- Takes the drive round a right angle in a walking toy, 3:1 down, and passes it to a slipping clutch.
- Pinion: 8 teeth, module 0.7, 20°; tip circle 7.56 mm, root circle 4.4 mm. Its axis crosses the crankshaft's at right angles, and its teeth lie 7.2 to 10.2 mm from the crankshaft's axis.
- Crankshaft: a 5.5 mm steel journal, on which this part turns when the clutch slips. A shoulder 5.5 mm from the pinion's axis backs it; a frame face allows 0.1 mm more.
- Clutch ring: 13 mm across, pressed on by a 12 N spring. Its 12 teeth are 0.8 mm high, with 35° flanks, between radii of 4.4 and 6.3 mm.
- Slip torque 0.1 N·m; 48 rpm; greased.
- Yearly need: 200,000.

Three to one on an 8-tooth pinion means 24 teeth, and they have to stand on the same face as the clutch teeth. I put them between radii of 8 and 9.4 mm. That is inside the length of the pinion and leaves 1.5 mm to the clutch ring.

The depth follows from the shoulder. A 1.5 mm disc and 1.55 mm teeth bring the tips to 2.45 mm from the pinion's axis, where its root is at 2.2 mm. With the 0.1 mm of float taken up they still don't touch. The flanks lean more toward the rim, because the pinion's teeth roll on them there at a larger radius.

At 0.1 N·m the crown teeth see 0.1/0.0087 = 11.5 N, light work for acetal, which also slides on the steel journal in a 5.6 mm bore. All teeth face one way, so a two-part mould makes them. The gate sits on the plain rim, clear of both sets.

CAD program (CadQuery, mm):

```python
"""Crown wheel. Its back, which rests on the crankshaft's shoulder, is at z = 0; its teeth point to +z, and the pinion's axis is at z = 5.5. Its flanks lean more toward the rim, as the pinion's teeth roll on them."""

from math import cos, radians, sin
import cadquery as cq


def polar(radius, angle):
    return radius * cos(radians(angle)), radius * sin(radians(angle))


CROWN = 24
GEAR_RUN = 0.1
CLUTCH_TEETH = 12
CLUTCH_DEEP = 0.8
CLUTCH_R = (4.4, 6.3)
CLUTCH_ROOT, CLUTCH_CREST = 27, 3  # degrees of a tooth: flanks of 35 degrees, which let go at 0.1 N m (0.07 to 0.15 with friction of 0.1 to 0.3, also in the jaws by which the clutch ring slides on its hub)
CLUTCH_JOURNAL = 5.5
CROWN_T = 1.5
CROWN_TOOTH = 1.55
CROWN_R = (8, 9.4)


def frustum(low, high, height, base):
    """A block from one outline at base to a smaller one at its top."""
    return (
        cq.Workplane("XY", origin=(0, 0, base))
        .polyline(low).close()
        .workplane(offset=height)
        .polyline(high).close()
        .loft(ruled=True)
    )


def sector(inner, outer, width):
    return [polar(inner, -width / 2), polar(outer, -width / 2), polar(outer, width / 2), polar(inner, width / 2)]


def flanks(start, near, end, far):
    return [(start, -near), (end, -far), (end, far), (start, near)]


inner, outer = CROWN_R
crown = (
    cq.Workplane("XY")
    .circle(outer + 0.2)
    .circle((CLUTCH_JOURNAL + GEAR_RUN) / 2)
    .extrude(CROWN_T)
    .faces("<Z")
    .edges(cq.selectors.RadiusNthSelector(0))
    .chamfer(0.2)
)

crown_tooth = frustum(flanks(inner, 0.6, outer, 1.1), flanks(inner + 0.1, 0.24, outer - 0.2, 0.15), CROWN_TOOTH, CROWN_T)
for k in range(CROWN):
    crown = crown.union(crown_tooth.rotate((0, 0, 0), (0, 0, 1), (k + 0.5) * 360 / CROWN))

clutch_tooth = frustum(sector(*CLUTCH_R, CLUTCH_ROOT), sector(CLUTCH_R[0] + 0.05, CLUTCH_R[1] - 0.2, CLUTCH_CREST), CLUTCH_DEEP, CROWN_T)
for k in range(CLUTCH_TEETH):
    crown = crown.union(clutch_tooth.rotate((0, 0, 0), (0, 0, 1), k * 360 / CLUTCH_TEETH))

result = crown
```
